- Spacer that holds two aluminium plates 28 mm apart in a small drone body and closes part of the battery bay's side.
- The drone's arm tubes lie between the same plates. They are 27 mm across, with a 0.5 mm bush flange above and below.
- Two screws enter from each plate, 41 mm apart. They are 3 mm thread-forming screws, 8 mm long, through 1 mm of plate above and 1.5 mm below.
- The same piece must serve in seven places, six along the bay and one across its front.
- A landing puts 240 N on the upper plate, about 35 N per spacer if shared evenly.
- On each side of the bay, the rear arm's tube stops against the front boss of the foremost spacer when it is swung just past its folded place. It touches at half height, 38 mm from the arm's pivot. The motor, 293 mm from the pivot, may take a knock of 50 N.
- Screws may be taken out for repairs.
- Dry outdoor use, 0 to 40 °C.
- 14,000 pieces a year.

With 14,000 identical pieces a year, an injection mould is the natural choice. PA6-GF30 holds formed threads well and is stiff enough for a thin wall.

A boss at each end takes one screw from above and one from below. It is 6.4 mm across at half height. Its pilot hole is 2.2 mm there and widens to about 2.5 mm at both faces, so two core pins can meet in the middle and draw out. The screws reach 7 and 6.5 mm in and stay well apart.

Between the bosses a wall of only 2 mm closes the bay; it bows 2 mm to one side. The mould parts at half height, and the outside tapers 0.6° toward each end. The piece is therefore the same either way up and cannot be fitted upside down.

The hardest load is the knock on a folded arm: 50 × 293 / 38, or about 390 N, sideways on one boss. As a bare beam resting on the plates, the boss would see 390 × 28 / 4 = 2,730 N·mm on a section of 25.4 mm³, about 107 MPa. That is close to what moist PA6-GF30 bears in tension. Ends held firmly by the screws would halve it, and the wall helps too, so the boss should hold, but moist samples must be tried with this load before the first batch.

The model, in build123d:

```python
"""Bay wall. Spacer between the plates, parted at half height."""

import math
from build123d import *

TUBE_D = 27  # stock carbon tube 27 x 25
FLANGE_T = 0.5  # bush flange between tube and plate
GAP = TUBE_D + 2 * FLANGE_T
WALL_SPAN = 41  # between its two screws
WALL_T = 2
WALL_BOW = 2
WALL_BOSS_D = 6.4
WALL_PILOT_D = 2.2  # at half height; it widens to both ends
WALL_DRAFT = 0.6
EDGE = 0.3  # chamfer at the pilot holes' mouths; also sets the wall's face back from the boss's side

end, rise = WALL_SPAN / 2, (WALL_BOSS_D - WALL_T) / 2 - EDGE
mouth = WALL_PILOT_D / 2 + GAP / 2 * math.tan(math.radians(WALL_DRAFT))
pilot = [(0, -GAP / 2), (mouth + EDGE, -GAP / 2), (mouth, EDGE - GAP / 2), (WALL_PILOT_D / 2, 0)]
with BuildPart() as wall:
    with BuildSketch():
        with BuildLine(mode=Mode.PRIVATE) as bow:
            ThreePointArc((-end, -rise), (0, -rise - WALL_BOW), (end, -rise))
        SlotArc(bow.edges()[0], WALL_T)
    extrude(amount=GAP / 2, both=True, taper=WALL_DRAFT)
    with BuildSketch():
        with GridLocations(WALL_SPAN, 0, 2, 1):
            Circle(WALL_BOSS_D / 2)
    extrude(amount=GAP / 2, both=True, taper=WALL_DRAFT)
    for x in (-end, end):
        with BuildSketch(Plane.XZ):
            with Locations((x, 0)):
                Polygon(*pilot, *((r, -z) for r, z in pilot[-2::-1]), align=None)
        revolve(axis=Axis((x, 0, 0), (0, 0, 1)), mode=Mode.SUBTRACT)

result = wall.part
```
